This is one half of a split joint that ties a 15.88 mm rail to one of two splayed 19.05 mm drone legs that it joins; with the crossing of their axes as datum, x up the leg and y toward the rail, the rail leaves at 67.15 degrees to x, ends 15 mm short of the leg's axis, and has a 4.5 mm cross hole, square to the plane of both axes, through its 1.5 mm wall 28 mm out. The other half covers the leg from x = -20 to 28 mm and the rail to 38 mm, and has 4 mm thick ears with 4.5 mm holes at (-5.0, 31.7), (26.2, 18.5) and (0, -18.5) mm. The joint carries about 100 N in flight and 300 N in a hard landing, the leg may not be drilled, it all gets wet with crop chemicals, and 800 are needed a year, from a mould without slides.

Two tubes at an odd angle, in a shape that opens on one plane, suit a moulding. Glass-filled nylon gives the stiffness to clamp, and the mould parts on the split face.

The wall round the leg is 3 mm. The face is set back 0.2 mm from the tubes' centre plane, so that the screws squeeze the tubes before the halves meet. The rail's channel is 0.02 mm under size for the same reason.

A 4.3 mm peg, 2.4 mm long, enters the rail's hole and stops it from pulling out. The leg has no peg, since a hole would weaken it. Because the legs splay, the joint could only slide down if the rail grew longer.

Under the ears' three holes stand 9 mm bosses, 12.5 mm deep, with pilots tapering from 3.4 to 3.1 mm. Thread-forming 4.2 mm screws go straight in, so no inserts are needed.

The model, in build123d:

```python
"""Leg tee body. The origin is the crossing of the tubes' axes; the half is mirrored, so x points down the leg here, y toward the rail and z away from the other half."""

from math import acos, cos, degrees, radians, sin
from build123d import *

ARM_Z = 555                       # height of the drone's arms above the floor
CLEAR = {3: 3.4, 4: 4.5, 5: 5.5, 6: 6.1, 10: 10.2}   # clearance holes by screw size
X = Vector(1, 0, 0)
Z = Vector(0, 0, 1)
ARM_H = 41.275
PLATE_T = 2.66
BOTTOM_Z = -ARM_H / 2 - PLATE_T
LEG_D = 19.05
RAIL_D = 15.875
FOAM_D = 30
LEG_TOP, LEG_FOOT = Vector(116, 190, ARM_Z + BOTTOM_Z), Vector(344, 428, FOAM_D / 2)
LEG_WAY = (LEG_FOOT - LEG_TOP).normalized()
TEE_WALL = 3
TEE_GAP = 0.2
TEE_EAR = 4
RAIL_ANGLE = degrees(acos(LEG_WAY.Y))
TEE_SCREW_OFF = 9
TEE_BRANCH = RAIL_D - 0.02
TEE_BOSS_D, TEE_BOSS_H, TEE_PILOT = 9, 12.5, (3.4, 3.1)       # for thread-forming screws 4.2
LEG_TEE = (20, 28, 38)
LEG_PEGS = (None, 28)
PEG_HOLE = 4.5
PEG_LENGTH = 2.4


def turn(x, y, angle):
    a = radians(angle)
    return x * cos(a) - y * sin(a), x * sin(a) + y * cos(a)


def toward(point, way):
    """A place whose z axis points along way."""
    return Plane(point, z_dir=way).location


def rod(points, way, d, length, mode=Mode.ADD):
    with Locations(*[toward(p, way) for p in points]):
        Cylinder(d / 2, length, align=(Align.CENTER, Align.CENTER, Align.MIN), mode=mode)


def drill(points, way, d, depth):
    rod(points, way, d, depth, Mode.SUBTRACT)


def tee_screws(main_d, angle):
    """The screws of a split tee whose main tube lies along x and whose branch leaves at that angle: one each side of the branch, one behind."""
    clear, off = main_d / 2 + TEE_SCREW_OFF, RAIL_D / 2 + TEE_SCREW_OFF
    along = (clear + off * cos(radians(angle))) / sin(radians(angle))
    return [turn(along, off, angle), turn(along, -off, angle), (0, -clear)]


def tee_pins(screws, bosses):
    """The room of the screws' holes: tapered pilots in the body, clearance in the cap."""
    return [Solid.make_cone(TEE_PILOT[0] / 2, TEE_PILOT[1] / 2, TEE_GAP + TEE_BOSS_H, Plane((*at, 0))) if bosses else Solid.make_cylinder(CLEAR[4] / 2, TEE_GAP + TEE_EAR, Plane((*at, 0))) for at in screws]


def tee_half(main_d, angle, back, ahead, reach, pegs, bosses=False):
    """One half of a split tee, above its parting at z = TEE_GAP: the cap, or the body with its screw bosses."""
    way, screws = Vector(*turn(1, 0, angle)), tee_screws(main_d, angle)
    with BuildPart() as half:
        rod([(-back - 1, 0, 0)], X, main_d + 2 * TEE_WALL, back + ahead + 2)
        rod([(0, 0, 0)], way, RAIL_D + 2 * TEE_WALL - 0.4, reach + 1)
        for at, out in ((X * -back, -X), (X * ahead, X), (way * reach, way)):
            with Locations(toward(at, out + Z * 0.02)):
                Box(26, 26, 2, align=(Align.CENTER, Align.CENTER, Align.MIN), mode=Mode.SUBTRACT)       # draft on the ends
        for screw in screws:
            with BuildSketch():
                SlotCenterPoint(Vector(*screw) / 2, screw, 11)
            extrude(amount=TEE_GAP + TEE_EAR, taper=1)
        if bosses:
            with Locations(*screws):
                Cone(TEE_BOSS_D / 2, TEE_BOSS_D / 2 - 0.2, TEE_GAP + TEE_BOSS_H, align=(Align.CENTER, Align.CENTER, Align.MIN))
        drill([(-back - 3, 0, 0)], X, main_d, back + ahead + 6)
        drill([(0, 0, 0)], way, TEE_BRANCH, reach + 3)
        split(bisect_by=Plane.XY.offset(TEE_GAP))
        rod([along * peg + Z * (d / 2 - PEG_LENGTH) for along, peg, d in zip((X, way), pegs, (main_d, RAIL_D)) if peg is not None], Z, PEG_HOLE - 0.2, PEG_LENGTH + 1)
        add(tee_pins(screws, bosses), mode=Mode.SUBTRACT)
    return half.part


with BuildPart() as half:
    add(mirror(tee_half(LEG_D, RAIL_ANGLE, *LEG_TEE, LEG_PEGS, bosses=True), Plane.YZ, mode=Mode.PRIVATE))

result = half.part
```
